Two of these arms hold the front body panel of a small farm robot. Each is joined square to the front face of an upright 25 mm square steel tube, which is the datum, and points straight forward. The panel has a block with a 25.6 mm square socket that slides over the arm's end; the socket's mouth is 322.5 mm from the datum and its floor 409.5 mm. One M6 screw comes down through the block's top, 342.5 mm from the datum, and must find a thread in the arm, with no access from below. The panel weighs about 8 kg, and bumps reach 3 g, so each arm carries about 120 N at its end. Gaps to the next panels are 1.5 mm and must not close. It lives in damp and dust; 80 are needed a year.

The socket calls for a 25 mm square bar, and the upright is steel, so I saw the arm from 25 × 25 × 2 mm S235 tube and weld it on. It is 407.5 mm long, which leaves 2 mm to the socket's floor.

With 120 N at the tip, the moment at the weld is 49 N m. The tube's section modulus, with its rounded corners, is 1.23 cm³, so the stress is 40 MPa. The tip sinks 0.8 mm, about half of the panel gap.

A 2 mm wall is too thin for a good M6 thread. I drill a 9 mm hole in the top wall only, 65 mm from the tip, for a flush blind rivet nut. Its 14 mm length fits within the tube, and its flush head lets the block slide over. The bottom wall stays whole. Powder coating goes on with the welded frame.

The model, in CadQuery:

```python
"""Nose arm. z runs forward from the upright's front face, and y points up."""

import cadquery as cq

RIVET_NUT = {6: (9, 14), 10: (13, 20)}  # hole and length
TUBE = 25
HOOPS = ((-45, -1), (590, 1), (1225, 1))
ARM_END, ARM_BOLT = {"nose": -490, "tail": 1500}, 65


def square_tube(w, h, wall, length):
    """Along z from 0, w in x."""
    outer = cq.Workplane("XY").rect(w, h).extrude(length).edges("|Z").fillet(1.5 * wall)
    inner = cq.Workplane("XY").rect(w - 2 * wall, h - 2 * wall).extrude(length).edges("|Z").fillet(0.5 * wall)
    return outer.cut(inner)


M6_NUT = RIVET_NUT[6][0]
ARM_L = HOOPS[0][0] - 1.5 * TUBE - ARM_END["nose"]

# the rivet nut's hole is in the wall on the plus side only
nut_hole = cq.Workplane("XZ", origin=(0, 0, ARM_L - ARM_BOLT)).circle(M6_NUT / 2).extrude(-TUBE)

result = square_tube(TUBE, TUBE, 2, ARM_L).cut(nut_hole)
```
